A glass manipulator needs a panel for its electrics, standing forward from the mast's front face. Sizes are from that face (ahead) and from the panel's lower end (up), square to the mast and along it; the mast leans back by 15°.

On the right sits a control box, 161 × 355 mm. Its fixing points are: circuit board 23 and 133 ahead, 228 and 328 up; inverter 72 ahead, 25 and 143 up; contactor 38 and fuses 108 ahead, both 163 and 213 up. The inverter sheds its heat into the panel.

On the left are a charger, 62 deep, fixed 82 ahead at 135 and 325 up, and a mains inlet, fixed 31 and 119 ahead at 52 up. An earth point is 148 ahead, 120 up. Rain must not run onto the charger. Cables in clips 14 deep climb the mast's face on the left and must get past the top. Make 150 a year.

One bent sheet can be bracket, heat sink and roof. It is 5 mm S235, laser-cut, 165 wide and welded to the mast along one edge. Five millimetres give an M4 thread more than its own diameter of grip, so every unit screws straight into the panel without nuts behind it. There are four M3 holes for the board and eleven M4 for the rest. The thickness also spreads the inverter's heat.

At the top the sheet bends over to the left as a visor and then down at 45°. It reaches about 73 mm from the panel's face, some 10 more than the charger, so drips fall clear. The mast's lean brings water on the visor to its rear end, which also lies clear of the charger. Rain that falls straight still wets the lower half of the charger's front edge, which leans out from under the visor. The charger's case is IP65, but as drawn the panel fails to keep rain off it. The charger's lower front corner is 130 ahead and 212 below the visor, and over that height the lean carries rain 212 × tan 15° = 57 mm in under it. Before the panel is made, the visor must be lengthened to 190 ahead, 25 past the panel's front edge, with the step in the sheet just under the bend.

At the mast the visor and the panel's top corner are cut away over 28 mm. That lets the cables, whose clips stand 14 mm off the mast, pass upward. In the upright part the cut must stay clear of the board's hole at 23 ahead and 328 up. If it ended 331 up, 3 mm above the hole's middle, it would leave 1.5 mm of steel beside the thread. That is too thin to laser-cut and tap in 5 mm sheet. So the cut in the upright part ends at 346 up, just under the bend, which leaves 16.5 mm. The cables run to the left of the panel there and still pass.

The model, in OpenSCAD:

```openscad
// Charger panel.

$fn = 96;
eps = 0.1;

PANEL_X = [-255, -90];
PANEL_S = [-720, -365];
PANEL_Y = -20;
PANEL_T = 5;
VISOR = [52, 22, 28];
BOARD_AT = [-168, -442];
BOARD_HOLES = [110, 100];
INVERTER_AT = [-162, -636];
INVERTER_EARS = 118;
CONTACTOR_AT = [-128, -532];
FUSE_AT = [-198, -532];
SMALL_EARS = 50;
CHARGER_AT = [-172, -490];
CHARGER_EARS = 190;
INLET_AT = [-165, -668];
INLET_EARS = 88;
EARTH_AT = [-238, -600];
SIDES = [-1, 1];

function ears(at, span, upright = true) =
    [for (s = SIDES) at + s * span / 2 * (upright ? [0, 1] : [1, 0])];

BOARD_SCREWS = [for (i = SIDES, j = SIDES)
    BOARD_AT + [i * BOARD_HOLES[0] / 2, j * BOARD_HOLES[1] / 2]];
INSIDE_SCREWS = concat(
    ears(INVERTER_AT, INVERTER_EARS),
    ears(CONTACTOR_AT, SMALL_EARS),
    ears(FUSE_AT, SMALL_EARS)
);
OUTSIDE_SCREWS = concat(
    ears(CHARGER_AT, CHARGER_EARS),
    ears(INLET_AT, INLET_EARS, false)
);

y = PANEL_Y - PANEL_T / 2;
top = PANEL_S[1] + 4;
bend = 2 * PANEL_T;
reach = VISOR[0];
drop = VISOR[1];
notch = VISOR[2];

function arc(centre, r, from, to) =
    let (n = ceil((to - from) * $fn / 360))
    [for (i = [0:n])
        let (a = from + (to - from) * i / n)
        centre + r * [cos(a), sin(a)]];

// One side of the bent strip, this far outside its middle line.
function beside(distance) = concat(
    [[y + distance, PANEL_S[0]]],
    arc([y - bend, top - bend], bend + distance, 0, 90),
    arc([y - reach + bend * tan(22.5), top - bend], bend + distance, 90, 135),
    [[y - reach - drop, top - drop] + distance * [cos(135), sin(135)]]
);

// The section of the bent strip about its middle line.
module band(thickness) {
    outer = beside(thickness / 2);
    inner = beside(-thickness / 2);
    polygon(concat(outer, [for (i = [len(inner) - 1:-1:0]) inner[i]]));
}

module drill(diameter, at) {
    translate([at[0], PANEL_Y + eps, at[1]])
        rotate([90, 0, 0])
            cylinder(d = diameter, h = PANEL_T + 2 * eps);
}

// Carries the control box on its right and the charger on its left, under a visor.
//
// x points back from the mast's face, which lies at x = -90, and z up along the mast;
// the panel's lower end lies at z = -720, and its left is -y.
module charger_panel() {
    difference() {
        translate([PANEL_X[0], 0, 0])
            rotate([90, 0, 90])
                linear_extrude(PANEL_X[1] - PANEL_X[0])
                    band(PANEL_T);

        // the cables on the mast's face pass here
        translate([PANEL_X[1], y - reach, top]) {
            // ends just under the bend, clear of the board's hole
            cube([2 * notch, 3 * reach, 2 * bend + 6], center = true);
            // takes the visor's lip
            cube([2 * notch, 2 * drop + 12, 2 * drop + 12], center = true);
        }

        for (at = BOARD_SCREWS)
            drill(3, at);
        for (at = concat(INSIDE_SCREWS, OUTSIDE_SCREWS, [EARTH_AT]))
            drill(4, at);
    }
}

charger_panel();
```
